Two side plates form a robot's upper arm and carry a drive at each end. Datum: the first drive's axis, x toward the second, z outward from the arm's mid-plane.

- Drives: Ø57, axes at x = 0 and 264, faces at z = 29.4. M3 threads on a 50 mm circle, at 0°, ±60° and ±120° from the line to the other axis. A Ø35 hub turns in each centre.
- Fork cheeks turn at z = 36.4 and beyond. The second drive's cheeks, 36 mm wide, slope in to z = 19 between 38 and 65.5 mm from their axis, and fold to 45° from the arm.
- Two cross webs end at z = 14, y = ±13: M3 at x = 64 and 200; Ø3 pins, 2.6 proud, at x = 94 and 170.
- Plastic covers inside: M3 at (25.5, ±21) and (127.5, ±13), mirrored about x = 132. Gate marks, within Ø5 × 0.8, at (28.8, 12) and (235.2, −12).
- Another link folds above: stay within 30 mm of the axes' line.
- Bending 24 N m, shared by two plates. 800 a year.

The drives need the plate at z = 29.4 and the webs need it at 14, so it steps inward by 15.4 mm at each end. I mill it from 6061-T6 billet on both faces, which keeps the slope at full thickness and the seats true to each other.

The plate is 5 mm thick, so it runs 2 mm clear of the fork cheeks where they are flat. With the arm folded, the second drive's cheeks slope in over the plate's edge near x = 229 and clear it by only 0.3 mm, so nothing may stand proud there. Each end is a yoke of 29 mm radius round an 18.5 mm radius bore, 1 mm clear of the turning hub, and takes the five drive screws. The yoke is open at its outer end. Toward the middle of the arm the outline tapers at 10° to a beam 36 mm high, since depth resists the bending.

Windows go right through the slopes. The yokes and the beam's panels are pocketed 3 mm deep, leaving a 2 mm skin between ribs.

Each pair of web pins gets one round hole and one slot along the arm, so small pitch errors don't jam. Ø5 recesses, 0.8 deep, take the gate marks and let the covers seat flat.

CAD program (CadQuery, mm):

```python
"""Upper arm plate."""

from math import cos, radians, sin, tan
import cadquery as cq

UPPER_ARM = 264
CLEAR = 3.4
HEAD_BORE = 6
HEAD_H = 3
PIN_FLOAT = 0.2  # the second pin of a pair has this room in its slot, toward the first and away from it
REAM_SHORT = 0.6
LARGE_L = 51.75
FRONT_PCD = 50
IDLER_T = 7
LARGE_HALF = (LARGE_L + IDLER_T) / 2
PIN = 3
PIN_OUT = 2.6
PIN_DRILL = 2.8
PIN_FIT = 0.02
PLATE_T, LINK_HALF, LINK_H = 5, 14, 18
YOKE_R, YOKE_BORE, YOKE_ANGLES, TAPER = 29, 18.5, range(-120, 121, 60), 10
JOG_R, WINDOW_R, POCKET_DEEP = 6, 2.2, 3
UPPER_JOG = (32.5, 59)
JOG_SHIFT = 2
UPPER_SCREWS = [(25.5, 21, LARGE_HALF), (127.5, 13, LINK_HALF)]  # along, up, out
WEB_SCREW = (64, 13, LINK_HALF)
WEB_PIN = 94
GATE_AT, GATE_ROOM, GATE_DEEP = (28.8, 12), 5, 0.8  # a cover's gate, and the side plate's recess over it


def polar(r, angle):
    return r * cos(radians(angle)), r * sin(radians(angle))


def cap(r, angle, radius, turn):
    """The tip of a round end that closes an arc of radius r at angle; turn is 90 or -90."""
    x, y = polar(r, angle)
    dx, dy = polar(radius, angle + turn)
    return x + dx, y + dy


def level(z):
    return cq.Workplane("XY", origin=(0, 0, z))


def both_sides(points):
    """Half an outline, completed about the X axis."""
    return points + [(x, -y) for x, y in reversed(points) if y]


def pocket(points, top, deep):
    """A polygon with its corners rounded, sunk from top."""
    return level(top).polyline(points).close().extrude(-deep).edges("|Z").fillet(WINDOW_R)


def arc_slot(r, start, end, width, top, deep):
    half, mid = width / 2, (start + end) / 2
    return (
        level(top)
        .moveTo(*polar(r + half, start))
        .threePointArc(polar(r + half, mid), polar(r + half, end))
        .threePointArc(cap(r, end, half, 90), polar(r - half, end))
        .threePointArc(polar(r - half, mid), polar(r - half, start))
        .threePointArc(cap(r, start, half, -90), polar(r + half, start))
        .close()
        .extrude(-deep)
    )


def under_jog(jog, high, low, end):
    """All that lies inside a face which steps from high to low between the two places of jog."""
    return (
        cq.Workplane("XZ")
        .polyline([(-40, high), (jog[0], high), (jog[1], low), (end + 40, low), (end + 40, -5), (-40, -5)])
        .close()
        .extrude(40, both=True)
        .edges("|Y")
        .filter(lambda e: 0 < e.Center().x < end)
        .fillet(JOG_R)
    )


def outer_face(jog, wide, thickness, end):
    """A plate's outer face steps further along than its inner one, so that the slope keeps its full thickness."""
    return under_jog([x + JOG_SHIFT for x in jog], wide + thickness, LINK_HALF + thickness, end)


def yoke_outline(end):
    """A link plate's outline, with the open yoke that lies on the actuator's face."""
    tangent = polar(YOKE_R, 90 - TAPER)
    waist = tangent[0] + (tangent[1] - LINK_H) / tan(radians(TAPER))
    tip = YOKE_ANGLES[-1]
    middle_r, tip_r = (YOKE_R + YOKE_BORE) / 2, (YOKE_R - YOKE_BORE) / 2
    return (
        cq.Workplane("XY")
        .polyline(both_sides([tangent, (waist, LINK_H), (end, LINK_H)]))
        .threePointArc(polar(YOKE_R, -100), polar(YOKE_R, -tip))
        .threePointArc(cap(middle_r, -tip, tip_r, -90), polar(YOKE_BORE, -tip))
        .threePointArc((YOKE_BORE, 0), polar(YOKE_BORE, tip))
        .threePointArc(cap(middle_r, tip, tip_r, 90), polar(YOKE_R, tip))
        .threePointArc(polar(YOKE_R, 100), tangent)
        .close()
    )


middle, top = UPPER_ARM / 2, LARGE_HALF + PLATE_T
link_top = LINK_HALF + PLATE_T

plate = (
    yoke_outline(middle)
    .extrude(top)
    .intersect(outer_face(UPPER_JOG, LARGE_HALF, PLATE_T, middle))
    .cut(under_jog(UPPER_JOG, LARGE_HALF, LINK_HALF, middle))
)

for angle in (-90, -30, 30, 90):
    plate = plate.cut(arc_slot(23.5, angle - 13, angle + 13, 6.5, top, POCKET_DEEP))
plate = (
    plate.copyWorkplane(level(top))
    .pushPoints([polar(FRONT_PCD / 2, a) for a in YOKE_ANGLES])
    .cboreHole(CLEAR, HEAD_BORE, HEAD_H, PLATE_T)
)
for x, y, z in UPPER_SCREWS + [WEB_SCREW]:
    plate = (
        plate.copyWorkplane(level(z + PLATE_T + 1))
        .pushPoints([(x, y), (x, -y)])
        .cboreHole(CLEAR, HEAD_BORE, HEAD_H + 1, PLATE_T + 1)
    )

for window in ([(45, 0), (35, 15)], [(49.3, 0), (57, 10)]):
    plate = plate.cut(pocket(both_sides(window), top, top))
for panel in ([(63, 8.5), (71, 8.5), (79.5, 0)], [(84.5, 0), (99.5, 15), (119.8, 15), (middle - 1.5, 4.3)]):
    plate = plate.cut(pocket(both_sides(panel), link_top, POCKET_DEEP))
for side in (1, -1):
    plate = plate.cut(pocket([(36.8, side * 18.7), (56.2, side * 15.2), (47, side * 2.5)], top, top))
    plate = plate.cut(pocket([(69.5, side * 15), (94.5, side * 15), (82, side * 2.5)], link_top, POCKET_DEEP))

plate = plate.union(plate.mirror("YZ", (middle, 0, 0)))

# For two pins: a reamed hole centres the piece, and a slot that points at it clocks the piece
pin_deep = PIN_OUT + 0.2
for side in (1, -1):
    hole, other = [(x, side * WEB_SCREW[1]) for x in (WEB_PIN, UPPER_ARM - WEB_PIN)]
    plate = (
        plate.cut(level(LINK_HALF).center(*hole).circle((PIN + PIN_FIT) / 2).extrude(pin_deep))
        .cut(level(LINK_HALF).center(*other).slot2D(2 * PIN_FLOAT + PIN + PIN_FIT, PIN + PIN_FIT).extrude(pin_deep))
        .cut(level(LINK_HALF).pushPoints([hole, other]).circle(PIN_DRILL / 2).extrude(pin_deep + REAM_SHORT))
    )

# Room in the plate's inner face for the vestige of each cover's gate, so that the cover seats flat.
gates = [GATE_AT, (UPPER_ARM - GATE_AT[0], -GATE_AT[1])]
plate = plate.cut(level(LARGE_HALF - 1).pushPoints(gates).circle(GATE_ROOM / 2).extrude(GATE_DEEP + 1))

result = plate
```
